A chair's armrest locks the back through two steel pins that stand on the leg hinge. This piece carries them. Datum: the hinge axis; forward and up are positive.

- It turns freely on an 8 mm sleeve, in a slit 3.6 mm wide, and passes through a 3.8 mm slit in a plate under the armrest.
- Heel pin: 60 mm behind, 34 up. Finger pin: 5 mm behind, 47 up. Both are 6 mm in diameter and 12 long, square to the piece, and must not work loose.
- Above the plate there is room to 53.8 mm up.
- Load: the armrest pulls the finger rearward with 510 N, while the plate pushes the heel up with about 440 N.
- Outdoors, out of reach for cleaning or oil.
- 40,000 a year, the same left and right.

Two slits of 3.6 and 3.8 mm limit the thickness, and 510 N has to pass through it. I take 3 mm stainless 304 strip, pierced and blanked; being flat, it suits both sides.

The shape is a hooked lever: a foot about 20 mm wide round the sleeve, rising to an arm that runs back to the heel pin. The weakest place is the neck just below that arm. There 510 N × 35 mm is 18 Nm on a section 18 mm wide and 3 thick, about 110 MPa, roughly half of the yield. An R10 in the inside corner keeps the stress from peaking.

The pin holes are reamed to 5.97 mm, so the 6 mm pins are a press fit. Each has at least 3.5 mm of metal round it, more than the sheet's thickness, which lets the holes be pierced cleanly. The sleeve's hole is 8.2 mm, for free turning without oil. The top edge ends 53.5 mm up.

The model, in CadQuery:

```python
"""Rocker."""

import cadquery as cq

HEEL = (-60, 34)
FINGER = (-5, 47)
FINGER_D = 6
PRESS = 0.03
ROCKER_T, ROCKER = 3, [(12, -10, 9.5), (0.4, 53.5, 6.5), (-66.5, 53.5, 6.5), (-66.5, 25.8, 6.5), (-15, 38, 10), (-9, -10, 9.5)]
PLAY = 0.2
SLEEVE_D = 8


def rounded(corners, thickness):
    body = (
        cq.Workplane("XY")
        .polyline([(x, y) for x, y, r in corners])
        .close()
        .extrude(thickness / 2, both=True)
    )
    for x, y, r in corners:
        body = body.edges(cq.selectors.NearestToPointSelector((x, y, 0))).fillet(r)
    return body


rocker = (
    rounded(ROCKER, ROCKER_T)
    .faces(">Z")
    .workplane(origin=(0, 0, 0))
    .hole(SLEEVE_D + PLAY)
    .pushPoints([HEEL, FINGER])
    .hole(FINGER_D - PRESS)
)

result = rocker
```
